In a valve actuator, a steel shaft turns to and fro by 90° in an aluminium housing and is stopped by a cam fixed on it. This part guides the shaft just above the cam. Heights are from the roof of the cam's pocket.

- Housing: a 17 mm seat, going 9.2 mm up from the roof, with a chamfer 0.3 mm wide at its mouth.
- Shaft: 14.9 mm, from below the roof to 8.2 mm above it.
- Cam: its top turns 1.4 mm below the roof. If the shaft is lifted, cam and housing must not rub; the shaft should have about 0.4 mm of end play.
- Load: 2.3 kN sideways whenever air holds the cam against a stop.
- Access: through a 22 mm hole below, by hand.
- Greased once, then -20 to +80 °C.

We need 10,000 a year.

One moulded acetal piece does both jobs: a bush for the shaft, and a flange between cam and roof. Acetal slides on steel with one greasing.

The flange is 1 mm thick, which leaves the 0.4 mm of end play, and 21.5 mm across, so it still passes the 22 mm hole. The bush is 10 mm long over all. It ends 0.2 mm short of the seat's top and bears on the shaft over about 8.9 mm. The stop's load is then 2,300 / (14.9 x 8.9) = 17 MPa. That is high for acetal and lasts while the air is on; creep is to be tested.

A 1.2 mm split lets the fitter squeeze the bush into its seat, and leaves room for the plastic to grow when hot. Inner and outer faces lean the same way by 0.5° to leave the mould, so the 1 mm wall stays even. The seat squeezes the wide lower half by up to 0.07 mm. The top is 0.09 mm smaller than the seat, and the shaft presses it out against the seat on the side that takes the load.

The part in CadQuery (millimetres):

```python
"""Upper bearing. A flanged bush, split at -x, which springs into its seat in the housing; the flange's underside is z = 0.
Both faces lean the same way for the mould, so the wall is even; the seat presses its lower half in, and the loaded shaft its upper half out."""

import math
import cadquery as cq

EDGE = 0.3  # broken edges
BUSH_SEAT = 17
BRIM_D, BRIM_T, BRIM_R = 21.5, 1, 0.25  # the upper bearing's flange is the thrust washer over the cam, and passes the 22 mm hole below
RING_SPLIT = 1.2
BEARING_WALL = 1
UPPER_BEARING_W = 10
BUSH_DRAFT = 0.5


def slope(degrees):
    return math.tan(math.radians(degrees))


def corner(point):
    """Selects the corner of a sketch that lies at this point."""
    return cq.selectors.NearestToPointSelector((*point, 0))


def wall(z, inward=0):
    return BUSH_SEAT / 2 - inward + (UPPER_BEARING_W / 2 - z) * slope(BUSH_DRAFT), z


foot, tip = wall(0, BEARING_WALL), wall(UPPER_BEARING_W)
half = (
    cq.Sketch()
    .polygon([foot, (BRIM_D / 2, 0), (BRIM_D / 2, BRIM_T), wall(BRIM_T), tip, wall(UPPER_BEARING_W, BEARING_WALL), foot])
    .vertices(corner(foot) + corner(tip))
    .chamfer(EDGE)
    .reset()
    .vertices(corner(wall(BRIM_T)))
    .fillet(BRIM_R)
    .reset()
)
split = cq.Workplane("XY", origin=(-BRIM_D, 0, 0)).box(BRIM_D, RING_SPLIT, UPPER_BEARING_W, centered=(False, True, False))
bush = cq.Workplane("XZ").placeSketch(half).revolve(360, (0, 0, 0), (0, 1, 0)).cut(split)

result = bush
```
